Three levers in a tape feeder each need an anchor for the hook of a tension spring. Each lever is 1.5 mm thick, with a 2 mm hole countersunk at 90 degrees to 3 mm on its back, where another piece passes 0.2 mm away. The hook's centre must lie 2.6 mm above the lever's front face, because the largest spring is 5.2 mm across. Its wire is 0.9 mm and it pulls up to 27 N, four times a second; 5 mm is free above the lever. With three in a feeder, 9,000 are needed a year, for use indoors.

The back of the lever must stay flush, so the anchor is riveted: a 2 mm shank whose tail is set into the countersink. Stainless 304 turned from bar is soft enough to set and needs no plating.

A 4 mm collar, 2.0 high, seats on the lever and lifts the hook to its height. Above it a 2 mm neck 1.2 long takes the 0.9 wire with a little room, and its middle is at 2.6. The head is 5 across, so it reaches 1.5 past the neck and 0.6 past the wire; the hook cannot slip off. The whole stands 4.2 above the lever.

The spring bends the shank at the lever's face with 27 x 2.6 = 70 N mm. On a 2 mm section that is 89 MPa even without help from the collar.

The part in build123d (millimetres):

```python
"""Spring stud, drawn with its tail set. It is turned with a straight 2 mm shank, 1.8 long, which fills the countersink when set."""

from build123d import *

T = 1.5  # levers and links
STUD_D = 2
SPRING_H = 2.6  # a post's neck over its seat


def spindle(z, *steps, bore=0):
    """A round piece from z upward; each step is (diameter, length), or (diameter, length, diameter at its end) for a cone."""
    points = [(bore / 2, z)]
    for d, length, *end in steps:
        points += [(d / 2, z), ((end or [d])[0] / 2, z + length)]
        z += length
    with BuildPart() as piece:
        with BuildSketch(Plane.XZ):
            Polygon(*dict.fromkeys(points), (bore / 2, z), align=None)
        revolve(axis=Axis.Z)
    return piece.part


def tail(d, grip, sink=0.5):
    return (d + 2 * sink, sink, d), (d, grip - sink)


def head(d, height, edge=0.3):
    return (d, height - edge), (d, edge, d - 2 * edge)


def post_top():
    return (4, SPRING_H - 0.6), (STUD_D, 1.2), *head(5, 1)


result = spindle(-T, *tail(STUD_D, T), *post_top())
```
